The rotor core of a servo motor is stacked from thin sheets in two packs, each 30 mm long. All sheets must be alike.

- Shaft: 22.05 mm across, with a keyway 4 mm wide whose floor lies 9.825 mm from the axis. The packs are pressed on and pass 9 N m peak, both ways.
- Magnets: eight round each pack, flat-backed, 12.4 mm wide and 3.5 thick, with 0.3 mm chamfers along their long edges, which clear rounds of up to 0.25 mm in the sheet's corners. Their outer faces lie on a 41.5 mm circle. They are glued on and must be placed without a jig.
- The stator has twelve teeth. The second pack's magnets must stand half a cogging period from the first's, on the same straight keyway.
- The sheet carries the flux between neighbouring magnets.
- Speed: 4,500 rpm.
- 1,440,000 a year.

Twelve teeth and eight poles share 24 cogging steps a turn, so a period is 15° and the packs must differ by 7.5°. I set the flats 3.75° off the key. A pack turned over then stands 3.75° off on the other side, and one die makes both.

The sheet is 0.5 mm M400-50A, blanked in a compound die so that bore and outline are cut in one stroke and stay true to each other. The magnets' thickness puts the flats 17.25 mm from the axis, which leaves 6.2 mm of steel behind them for the flux.

Between the flats stand stops 0.8 mm high. They leave 12.6 mm for a 12.4 mm magnet, so each magnet finds its own place, and they back up the glue at peak torque. The bore is 22.01 mm, a press fit of 0.04. The key is 3.96 mm wide and ends 0.15 mm above the keyway's floor, so it sets the angle and the round bore does the centring.

The part in CadQuery (millimetres):

```python
"""Rotor lamination."""

import math
import cadquery as cq

LAM_T = 0.5
POLES = 8
SKEW = 7.5
CORE_APOTHEM = 17.25
CORE_SEAT_D = 22.05
CORE_BORE = 22.01
MAGNET_W = 12.4
STOP_H = 0.8
CORE_KEY_W, CORE_KEY_DEPTH, CORE_KEY_PLAY = 4, 1.2, 0.04


def polar(r, angle):
    return r * math.cos(math.radians(angle)), r * math.sin(math.radians(angle))


def turned(points, angle):
    """Points turned about the origin."""
    return [polar(math.hypot(x, y), angle + math.degrees(math.atan2(y, x))) for x, y in points]


def rotor_outline():
    """Eight flats for the magnets, with a stop between each two. They stand half the skew off the key, so that a pack turned over gives the second row."""
    foot, top = MAGNET_W / 2 + 0.1, CORE_APOTHEM + STOP_H
    pole = [(top, -foot), (CORE_APOTHEM, -foot), (CORE_APOTHEM, foot), (top, foot)]
    return [p for k in range(POLES) for p in turned(pole, SKEW / 2 + k * 360 / POLES)]


def rotor_bore():
    """Round, with a key on the x axis."""
    key = (
        cq.Workplane("XY")
        .box(CORE_KEY_W, CORE_KEY_W - CORE_KEY_PLAY, LAM_T, centered=(False, True, False))
        .edges("|Z")
        .fillet(0.25)
        .translate((CORE_SEAT_D / 2 - CORE_KEY_DEPTH + 0.15, 0, 0))
    )
    return cq.Workplane("XY").circle(CORE_BORE / 2).extrude(LAM_T).cut(key)


lamination = (
    cq.Workplane("XY")
    .polyline(rotor_outline())
    .close()
    .extrude(LAM_T)
    .edges("|Z")
    .fillet(0.25)
    .cut(rotor_bore())
)

result = lamination
```
